Requirements for the housing of an optical encoder on the rear end of a stepper motor, 60 a year. Sizes in mm from the shaft's axis and the motor's end face.

- Motor: pilot 12 diameter, 2 high; four M2.5 threads on a 13 square; body 42 square.
- Code wheel: 24 diameter at height 9 to 9.6. Its hub has an M2 set screw at height 6.7, tightened from the right.
- Reader: x −22.5 to −9, 17 wide, 9 high, its slot for the wheel centred 5.8 above its base. It has two 2 mm pins at x −20.5 and −11.5, and two M2 screws at x −17, y ±5.5. It must sit within 0.05 of its place relative to the shaft.
- The reader's lead, 2 thick, leaves to the left.
- A recessed lid and a shelf with a circuit board go on top, held by four M2 screws at x −22.5 and 12, y ±13.
- The housing must come off again for service.

Accuracy between shaft and reader decides this part. The 12 mm pilot bore and the two reamed pin holes are therefore machined together from below, in one set-up. The screws only clamp.

It is milled from 6061 as an open box, 41 × 32 × 13.5. It is set off to the left, because the reader reaches past the motor's edge there. The floor is 3.5 thick, which puts the reader's slot at 3.5 + 5.8 = 9.3, level with the wheel.

The cavity is a 26.6 mm circle, 1.3 clear of the wheel, joined to a 20 mm wide bay for the reader. The corners outside the circle stay solid and take the four M2 threads for lid and shelf, 5.5 deep.

A 3 mm hole on the right admits the key for the wheel's set screw, and a 4.5 mm hole on the left lets the lead out. A notch under the front edge, at x 0, takes a tool to pry the housing off its pilot. There the motor's end face stands out 5 beyond the housing, and the tool bears on it. Under the overhanging left end, at x −22, the notch would span x −23.2 to −20.8; the motor ends at x −21, so the tool would have nothing to bear on.

The part in CadQuery (millimetres):

```python
"""Encoder housing."""

import math
import cadquery as cq

PITCH = {2: 0.4, 2.5: 0.45, 3: 0.5, 4: 0.7, 5: 0.8}
CLEAR = {2: 2.4, 2.5: 2.9, 3: 3.4, 4: 4.5}
DRILL_POINT = 140
LEAD_IN = 0.4

REAR_PILOT = 12
REAR_HOLE = 6.5
CASE_LEFT, CASE_RIGHT, CASE_D, CASE_H, CASE_CORNER = -26, 15, 32, 13.5, 2
SEAM = 0.3
PRY_X = 0  # over the motor's end face, on which the tool bears
PRY_W = 2.4
PRY_H = 1.5
CASE_FLOOR = 3.5
CASE_WALL = 2
WHEEL_ROOM = 26.6
READER_ROOM = 20
READER_SCREW_X = -17
READER_SCREW_Y = 5.5
READER_PIN_D = 2
READER_PIN_XS = (-20.5, -11.5)
SHELF_SCREWS = [(x, y) for x in (-22.5, 12) for y in (-13, 13)]
WHEEL_TAP_Z = 6.7


def case_outline():
    return (
        cq.Workplane("XY")
        .center((CASE_LEFT + CASE_RIGHT) / 2, 0)
        .rect(CASE_RIGHT - CASE_LEFT, CASE_D)
        .extrude(CASE_H)
        .edges("|Z")
        .fillet(CASE_CORNER)
    )


def case_room(z):
    length = -CASE_LEFT - CASE_WALL
    reader = (
        cq.Workplane("XY", origin=(-length / 2, 0, z))
        .rect(length, READER_ROOM)
        .extrude(CASE_H)
        .edges("|Z")
        .fillet(3.2)
    )
    return cq.Workplane("XY", origin=(0, 0, z)).circle(WHEEL_ROOM / 2).extrude(CASE_H).union(reader)


def floor_holes(points, d):
    return cq.Workplane("XY").pushPoints(points).circle(d / 2).extrude(CASE_FLOOR)


def blind_tap(d, depth):
    """A tapped hole with its drilled core and point, its mouth at the origin and facing up."""
    r, core = d / 2, (d - PITCH[d]) / 2
    drill_depth = depth + 3 * PITCH[d]
    point = core / math.tan(math.radians(DRILL_POINT / 2))
    return (
        cq.Workplane("XZ")
        .polyline([(0, 0), (r, 0), (r, -depth), (core, -depth), (core, -drill_depth), (0, -drill_depth - point)])
        .close()
        .revolve(360, (0, 0, 0), (0, 1, 0))
    )


case = case_outline().faces(">Z").edges().chamfer(SEAM).cut(case_room(CASE_FLOOR))

# Pilot bore, with a lead-in from below
case = (
    case.cut(floor_holes([(0, 0)], REAR_PILOT))
    .faces("<Z")
    .edges("%CIRCLE")
    .edges(cq.selectors.RadiusNthSelector(-1))
    .chamfer(LEAD_IN)
)

# Pry slot
case = case.cut(
    cq.Workplane("XY").center(PRY_X, -CASE_D / 2).slot2D(2 * PRY_W, PRY_W, 90).extrude(PRY_H)
)

# Holes through the floor
case = (
    case.cut(floor_holes([(x, y) for x in (-REAR_HOLE, REAR_HOLE) for y in (-REAR_HOLE, REAR_HOLE)], CLEAR[2.5]))
    .cut(floor_holes([(x, 0) for x in READER_PIN_XS], READER_PIN_D + 0.02))
    .cut(floor_holes([(READER_SCREW_X, -READER_SCREW_Y), (READER_SCREW_X, READER_SCREW_Y)], 2))
)

# Shelf screws
shelf_tap = blind_tap(2, 5.5)
for x, y in SHELF_SCREWS:
    case = case.cut(shelf_tap.translate((x, y, CASE_H)))

# Wire exit and wheel key hole
wire_exit = cq.Workplane("YZ", origin=(CASE_LEFT, 4, 8)).circle(4.5 / 2).extrude(CASE_WALL + 0.5)
wheel_key_hole = cq.Workplane("YZ", origin=(CASE_RIGHT, 0, WHEEL_TAP_Z)).circle(3 / 2).extrude(-(CASE_WALL + 0.5))
case = case.cut(wire_exit).cut(wheel_key_hole)

result = case
```
